A hand-built toy tracked vehicle needs a long rail on each flank that carries both wheel axles. The same piece also serves as a sill higher up.

- Datum: the first pin, with distances along the rail.
- Wheel axles, 4.8 mm across, turn freely at 8 and 104 mm.
- Pins hold other pieces at 0, 16, 24, 40, 72, 96 and 112 mm. Other builds use every 8 mm position between.
- Each pin has a 5.9 mm collar that stands 0.7 mm into the rail. Its lips, 5.5 mm across, spring out 3.0 mm from the rail's middle plane. Pins enter from either side.
- Neighbours fill the next 8 mm modules on all sides.
- A jammed track, 24 mm outside the rail's middle plane, pulls the axles together with 9 N.
- Indoor play; taken apart often by hand.
- 240,000 a year.

Fifteen holes at 8 mm serve every position asked for, and make the rail 119.4 mm long. Each hole is 4.9 mm, which leaves a wheel axle 0.1 mm to turn in. Counterbores of 6.2 × 0.8 mm at both ends take a collar on one side and the sprung lips on the other, so the rail has no wrong way round.

The section is 7.4 mm high and 7.8 mm thick, just inside its module. At a hole about 19 mm³ of section modulus remains sideways. If the rail alone took the pull, 9 × 24 = 216 N mm would give 11 MPa, which ABS carries. Stiffness and true size matter more than strength, which suits injection-moulded ABS.

All holes run along the mould's opening, so there are no slides. The flanks lean 0.6 degrees from the middle plane. Between holes, two pockets in each face, 2.8 mm deep, thin the plastic that would otherwise sink as it cools.

The model, in CadQuery:

```python
"""Beam 15."""

import cadquery as cq

M = 8  # module: hole pitch of the usual pin-and-beam system
PLAY = 0.1  # each face stands this far inside its module
DRAFT = 0.6  # flanks lean so far from the parting line
BEAM_W = 7.4
BEAM_T = M - 2 * PLAY
HOLE_D = 4.9  # the system's pin hole
SINK_D = 6.2  # its counterbore, for a pin's collar or lip
SINK = 0.8
SEAT = BEAM_T / 2 - SINK  # floor of the counterbore from the middle
LEAD = 0.15
CORE_DEPTH = 2.8  # coring between holes


def pin_hole():
    """The system's pin hole along z, counterbored at +z and at -z."""
    bore, sink, end = HOLE_D / 2, SINK_D / 2, SEAT + SINK + PLAY
    near = [(bore, SEAT - LEAD), (bore + LEAD, SEAT), (sink - 0.06, SEAT), (sink + 0.02, end), (0, end)]
    far = [(r, -z) for r, z in reversed(near)]
    return cq.Workplane("XZ").polyline(far + near).close().revolve(360, (0, 0), (0, 1))


def coring():
    """The four small pockets between two holes of a beam."""
    return (
        cq.Workplane("XY", origin=(0, 0, -BEAM_T / 2))
        .polyline([(-0.55, 1.2), (0.55, 1.2), (1.15, 2.55), (-1.15, 2.55)])
        .close()
        .extrude(CORE_DEPTH, taper=2 * DRAFT)
        .mirror("XZ", (0, 0, 0), union=True)
        .mirror("XY", (0, 0, 0), union=True)
    )


def beam(count):
    """A straight beam along x, its first hole at the origin."""
    length = (count - 1) * M
    hole, pockets = pin_hole().val(), coring().val()
    holes = (
        cq.Workplane("XY")
        .pushPoints([(k * M, 0) for k in range(count)])
        .eachpoint(lambda place: hole.moved(place))
    )
    cores = (
        cq.Workplane("XY")
        .pushPoints([((k + 0.5) * M, 0) for k in range(count - 1)])
        .eachpoint(lambda place: pockets.moved(place))
    )
    return (
        cq.Workplane("XY")
        .center(length / 2, 0)
        .slot2D(length + BEAM_W, BEAM_W)
        .extrude(BEAM_T / 2, both=True, taper=DRAFT)
        .cut(holes)
        .cut(cores)
    )


result = beam(15)
```
